This gear drives the main cross shaft of a toy vehicle: steel, hexagonal, 3.0 mm across flats. A child closes the gearbox first and pushes the shaft through afterwards, so the gear has to wait in line without it.

Distances are along the shaft from the gearbox's middle plane.

- Driving pinion: acetal, 12 teeth, module 0.5, 20 degrees, shift +0.3, axis 13 mm away, from 5.7 to 10.0 mm. A wheel of 9.9 mm radius on the same axis ends at 5.7 mm.
- Inboard neighbour, turning loose on the shaft: end face at 6.2 mm, with a spigot 5.4 mm across that reaches 7.2 mm.
- Outboard neighbour, a fixed bush: face at 10.2 mm, with a recess 5.8 mm across down to 11.2 mm.

Worst torque is 0.10 N m at stall, at about 32 rpm when running free. Annual quantity 60,000.

Forty teeth fit the 13 mm centre distance with the 12-tooth pinion. They run from 6.4 to 9.2 mm, 0.7 mm clear of the wheel beside the pinion. Stall puts 10 N on them, about 24 MPa at the root with a form factor of 0.3. The gear is moulded in nylon because the pinion is acetal.

To wait for the shaft, it hangs between its neighbours. A nose 5.4 mm across stands in the bush's recess, and a recess 5.8 mm across in the inner face takes the other gear's spigot. Each has 0.2 mm of radial play, so the shaft can still centre the gear.

The shaft slides through a hexagon 3.05 mm across flats and 3.6 mm long, with lead-ins at both ends. If all six flats share the load, the peak pressure at stall is about 21 MPa. The bush and the inner gear keep it in place endways, so nothing has to be pressed on.

The gate is sunk 0.5 mm in the inner face.

CAD program (build123d, mm):

```python
"""Output gear."""

import functools
import math
from build123d import *

DRAFT = 1.0  # degrees
FINE_DRAFT = 0.6  # where a socket opens beyond its parallel land; this gear's is all land
PLAY = 0.2  # running and end play
LEAD_IN = 0.3
SHAFT_AF = 3.0
HEX_SLIP, HEX_LAND = SHAFT_AF + 0.05, 4.6  # every socket slides on freely and drives by its flats
HUB_R = 3.2
MODULE, PRESSURE_ANGLE, SHIFT, BACKLASH = 0.5, 20, 0.3, 0.08
OUTPUT_TEETH = 40
GEAR_ROOM = 10.0
PINION_TOOTH, WHEEL_TOOTH = (0.95, 1.35), (1.1, 1.25)  # addendum and dedendum in modules: long teeth stay in mesh with the bearings' play
IDLER_END_Y = -6.2
OUTPUT_FACE = 2.8
NOSE_R, NOSE_Y, NOSE_LEAD = 2.7, 11.0, 0.25  # the noses of idler and output gear lie in the bushes until the shaft goes in
IDLER_SPIGOT = 1.0  # and the idler's other end lies in the output gear
GATE_SINK = 0.5  # a gate on the floor of a notch keeps its vestige under the running face
GATE_NOTCH = (3.0, 1.8, GATE_SINK)
OUTPUT_GATE = (6.0, 0, IDLER_END_Y - PLAY - GATE_SINK)


def slope(degrees):
    return math.tan(math.radians(degrees))


def polar(radius, degrees):
    return radius * math.cos(math.radians(degrees)), radius * math.sin(math.radians(degrees))


def outline(points, radius=0.0):
    """A polygon with round corners: one radius for all, or one for each point."""
    radii = radius if isinstance(radius, (tuple, list)) else [radius] * len(points)
    turning = sum(a[0] * b[1] - a[1] * b[0] for a, b in zip(points, [*points[1:], points[0]]))
    with BuildSketch(mode=Mode.PRIVATE) as shape:
        Polygon(*(points if turning > 0 else points[::-1]), align=None)
        for point, r in zip(points, radii):
            if r:
                fillet(shape.vertices().sort_by_distance((*point, 0))[0], r)
    return shape.sketch


def boss(radius, start, end, chamfered=0.0):
    """A drafted round boss on the z axis that narrows from `start` to `end`."""
    tip, way = radius - abs(end - start) * slope(DRAFT), math.copysign(1, end - start)
    nose = [(tip, end - way * chamfered), (tip - chamfered, end)] if chamfered else [(tip, end)]
    return turned([(0, start), (radius, start), *nose, (0, end)])


def turned(points, radius=0.0, arc=360):
    """The solid of revolution about z of these (r, z) points, symmetric about +x."""
    section = outline(points, radius)
    with BuildPart(mode=Mode.PRIVATE) as solid:
        with BuildSketch(Plane.XZ.rotated((0, 0, -arc / 2 if arc < 360 else 0))):
            add(section)
        revolve(axis=Axis.Z, revolution_arc=arc)
    return solid.part


def bore(diameter, start, end, lead=LEAD_IN, draft=0.0):
    """A hole on the z axis with a lead-in at `start`; a drafted one has its size half-way down."""
    way, taper = math.copysign(1, end - start), abs(end - start) / 2 * slope(draft)
    return turned([(0, start), (diameter / 2 + taper + lead, start), (diameter / 2 + taper, start + way * lead), (diameter / 2 - taper, end), (0, end)])


def hex_socket(middle, *mouths, long=HEX_LAND, across=HEX_SLIP):
    """The sliding fit for a hexagon: a parallel land centred on z = middle, which opens with draft and a lead-in toward each mouth."""
    with BuildPart(mode=Mode.PRIVATE) as socket:
        with BuildSketch(Plane.XY.offset(middle)):
            RegularPolygon(across / 2, 6, major_radius=False)
        extrude(amount=long / 2, both=True)
        for mouth in mouths:
            way = math.copysign(1, mouth - middle)
            land = middle + way * long / 2
            flat = across / 2 + abs(mouth - land) * slope(FINE_DRAFT)
            if abs(mouth - land) > 0.01:
                for z, half in ((land, across / 2), (mouth, flat)):
                    with BuildSketch(Plane.XY.offset(z)):
                        RegularPolygon(half, 6, major_radius=False)
                loft(ruled=True)
            corner = flat / math.cos(math.pi / 6)
            add(turned([(0, mouth), (corner + 0.15, mouth), (corner - 0.45, mouth - way * 0.6), (0, mouth - way * 0.6)]))
    return socket.part


def half_tooth(teeth, shift, radius):
    """Half the angle (radians) of an involute tooth at this radius."""
    involute = lambda angle: math.tan(angle) - angle
    pressure, pitch_r = math.radians(PRESSURE_ANGLE), MODULE * teeth / 2
    thick = MODULE * (math.pi / 2 + 2 * shift * math.tan(pressure)) - BACKLASH / 2
    return thick / 2 / pitch_r + involute(pressure) - involute(math.acos(min(1, pitch_r * math.cos(pressure) / radius)))


def spur(teeth, shift):
    """An involute gear's outline, with a tooth on +x."""
    pitch_r = MODULE * teeth / 2
    addendum, dedendum = PINION_TOOTH if shift > 0 else WHEEL_TOOTH
    root, tip = pitch_r + MODULE * (shift - dedendum), pitch_r + MODULE * (shift + addendum)
    base = max(root, pitch_r * math.cos(math.radians(PRESSURE_ANGLE)))
    radii = [base + (tip - base) * t for t in (0, 0.15, 0.4, 0.7, 1)]
    at = lambda k, r, hand: polar(r, 360 * k / teeth + hand * math.degrees(half_tooth(teeth, shift, r)))
    with BuildSketch(mode=Mode.PRIVATE) as gear:
        with BuildLine():
            for k in range(teeth):
                for hand in (-1, 1):
                    Spline(*[at(k, r, hand) for r in radii])
                    if base > root:
                        Line(at(k, root, hand), at(k, base, hand))
                Line(at(k, tip, -1), at(k, tip, 1))
                Line(at(k, root, 1), at(k + 1, root, -1))
        make_face()
    return gear.sketch


def toothed(teeth, shift, start, end):
    profile = spur(teeth, shift)
    with BuildPart(mode=Mode.PRIVATE) as gear:
        with BuildSketch(Plane.XY.offset(min(start, end))):
            add(profile)
        extrude(amount=abs(end - start), dir=(0, 0, 1))
    return gear.part


@functools.cache
def make_output_gear():
    """The centre shaft slides through its hexagon; bush and idler (the inboard neighbour) keep it in its place. z = 0 is the gearbox's middle plane, and the brief's distances run toward -z."""
    face = IDLER_END_Y - PLAY
    floor = face - IDLER_SPIGOT
    with BuildPart() as gear:
        add([toothed(OUTPUT_TEETH, -SHIFT, face - OUTPUT_FACE, face), boss(HUB_R + 0.4, face - OUTPUT_FACE, -GEAR_ROOM), boss(NOSE_R, -GEAR_ROOM, -NOSE_Y, NOSE_LEAD)])
        add([bore(2 * NOSE_R + 2 * PLAY, face, floor, NOSE_LEAD), hex_socket((floor - NOSE_Y) / 2, floor, -NOSE_Y, long=floor + NOSE_Y)], mode=Mode.SUBTRACT)
        with Locations(OUTPUT_GATE):
            Box(*GATE_NOTCH, align=(Align.CENTER, Align.CENTER, Align.MIN), mode=Mode.SUBTRACT)
    return gear.part


result = make_output_gear()
```
